- At each end of its travel, a robot's lifting shaft must land softly on a ball nut if control fails.
- Crash: about 22 J, from 6 kg at 2 m/s and the turning parts of the drive (estimate). The nut's bearings may be renewed afterwards, but metal must not meet metal.
- The shaft is 20 mm across.
- Behind the part stands a steel collar, 38 mm across.
- In front is the nut's end face: 34 mm across, 20 mm bore.
- The part passes into a 42 mm hole before it lands.
- It must stay in place on the collar when the shaft is moved or the collar taken off.
- Dry indoor air, traces of grease.
- 2,000 a year, two per robot.

A plain ring does this job, so I saw it from TPU tube of about 50 Shore D: 34 mm outside, 19.5 mm bore, 8 mm long. No mould is needed. The ring matches the nut's face and, until it is crushed, has about 4 mm of air all round in the 42 mm hole.

The nut's face presses on about 590 mm² of it. With a modulus taken as 100 MPa, which is usual for that hardness, the stiffness is 100 × 590 / 8 = 7.4 kN/mm. Then 22 J crush the ring 2.4 mm, or 30%, at a peak of 18 kN. More than 5 mm remains between collar and nut. The real modulus under impact has to be tested.

The ring is narrower than the collar because it needs room in the hole once it is crushed. TPU keeps its volume and the shaft fills the bore, so the 590 × 2.4 = 1,400 mm³ squeezed from under the nut comes out at the rim. A ring as wide as the collar would grow to about 41 mm across on average and past 42 mm where it bulges most, and press on the wall of the hole. At 34 mm, the width of the nut's face, the pressed area and the stiffness are the same, and the bulge reaches about 41 mm.

The bore is 0.5 mm smaller than the shaft, so the ring grips and centres itself. Urethane adhesive holds it to the collar's face, and the two come off together.

The part in build123d (millimetres):

```python
"""Quill buffer."""

from build123d import *

BUFFER_OD = 34  # as wide as the nut's face; crushed, it bulges to about 41 in a 42 mm hole
BUFFER_H = 8
BUFFER_BORE = 19.5


def half_section(outside, inside=()):
    """The sketch of a turned piece, from its two contours."""
    inside = inside or [(0, outside[0][1]), (0, outside[-1][1])]
    with BuildSketch(Plane.XZ) as section:
        Polygon(*[(d / 2, z) for d, z in [*outside, *inside[::-1]]], align=None)
    return section.sketch


def tube(d, bore, z0, z1, mode=Mode.ADD):
    revolve(half_section([(d, z0), (d, z1)], [(bore, z0), (bore, z1)]), Axis.Z, mode=mode)


d = BUFFER_OD
bore = BUFFER_BORE
height = BUFFER_H

with BuildPart() as ring:
    tube(d, bore, 0, height)

result = ring.part
```
